Users read the oil level of a vacuum pump through a window in the front of its casing. We need the clear pane, 4,000 a year.

Take the pane's centre as datum. Behind it the aluminium casing has an opening 18 mm wide and 74 high, surrounded by a flat rubber gasket, 42 × 98 mm outside. In front lies a steel frame of the same outline with an opening 22 × 74 mm. Six M4 screws pass through all of them at x ±15, y 0 and ±42.

Inside there is mineral oil at about 70 °C with some condensed water, at up to 0.5 bar above the room. The pump runs day and night and warms by 50 K from cold. The pane must stay clear and tight.

Hot oil and water together decide the material. Polycarbonate is slowly attacked by water at 70 °C, and acrylic comes close to softening. Polysulfone (PSU) stays clear and stiff in both, and it can be injection-moulded with its holes in place.

The pane has the gasket's outline, 42 × 98 mm, so 12 mm of it bears on rubber all round the opening. Pressure pushes it outward against the frame, whose opening is 22 mm wide. At 4 mm thick the stress is 0.75 × 0.05 × (22 / 4)² = 1.1 N/mm², low enough for plastic that is loaded for years in warm oil.

The screw holes are 4.6 mm at the back and a little narrower in front, for draft. Over the 84 mm between the outer screws PSU grows about 84 × 50 × 0.000033 = 0.14 mm more than aluminium; the play round the M4 screws takes that up, so the holes do not crack.

Three upright ribs, 1 mm high, stand on the front within the frame's opening.

CAD program (FreeCAD, mm):

```python
"""Sight glass."""

import math

import FreeCAD as App
import Part
from FreeCAD import Vector

GLASS_W = 42
GLASS_H = 98
GLASS_T = 4
SIGHT_H = 74
GLASS_SCREWS = [(x, y) for x in (-15, 15) for y in (-42, 0, 42)]


def rounded(w, h, r, z):
    """Wire of a rounded rectangle, centred on the z axis."""
    x, y = w / 2, h / 2
    a, b = x - r, y - r
    up = Vector(0, 0, 1)
    return Part.Wire([
        Part.makeLine(Vector(-a, -y, z), Vector(a, -y, z)),
        Part.makeCircle(r, Vector(a, -b, z), up, 270, 360),
        Part.makeLine(Vector(x, -b, z), Vector(x, b, z)),
        Part.makeCircle(r, Vector(a, b, z), up, 0, 90),
        Part.makeLine(Vector(a, y, z), Vector(-a, y, z)),
        Part.makeCircle(r, Vector(-a, b, z), up, 90, 180),
        Part.makeLine(Vector(-x, b, z), Vector(-x, -b, z)),
        Part.makeCircle(r, Vector(-a, -b, z), up, 180, 270),
    ])


def drafted(w, h, r, z0, z1, angle):
    """A rounded rectangle drawn from z0 up to z1, narrowing by the draft angle."""
    inset = (z1 - z0) * math.tan(math.radians(angle))
    bottom = rounded(w, h, r, z0)
    top = rounded(w - 2 * inset, h - 2 * inset, r - inset, z1)
    return Part.makeLoft([bottom, top], True, True)


glass = drafted(GLASS_W, GLASS_H, 5, 0, GLASS_T, 1)

rib = drafted(2, SIGHT_H - 6, 0.9, GLASS_T, GLASS_T + 1, 20)
glass = glass.multiFuse([rib.translated(Vector(x, 0, 0)) for x in (-5, 0, 5)]).removeSplitter()

hole_r = 4.6 / 2
hole_top_r = hole_r - GLASS_T * math.tan(math.radians(1))
holes = [Part.makeCone(hole_r, hole_top_r, GLASS_T, Vector(x, y, 0)) for x, y in GLASS_SCREWS]

result = glass.cut(holes)
Part.show(result)
```
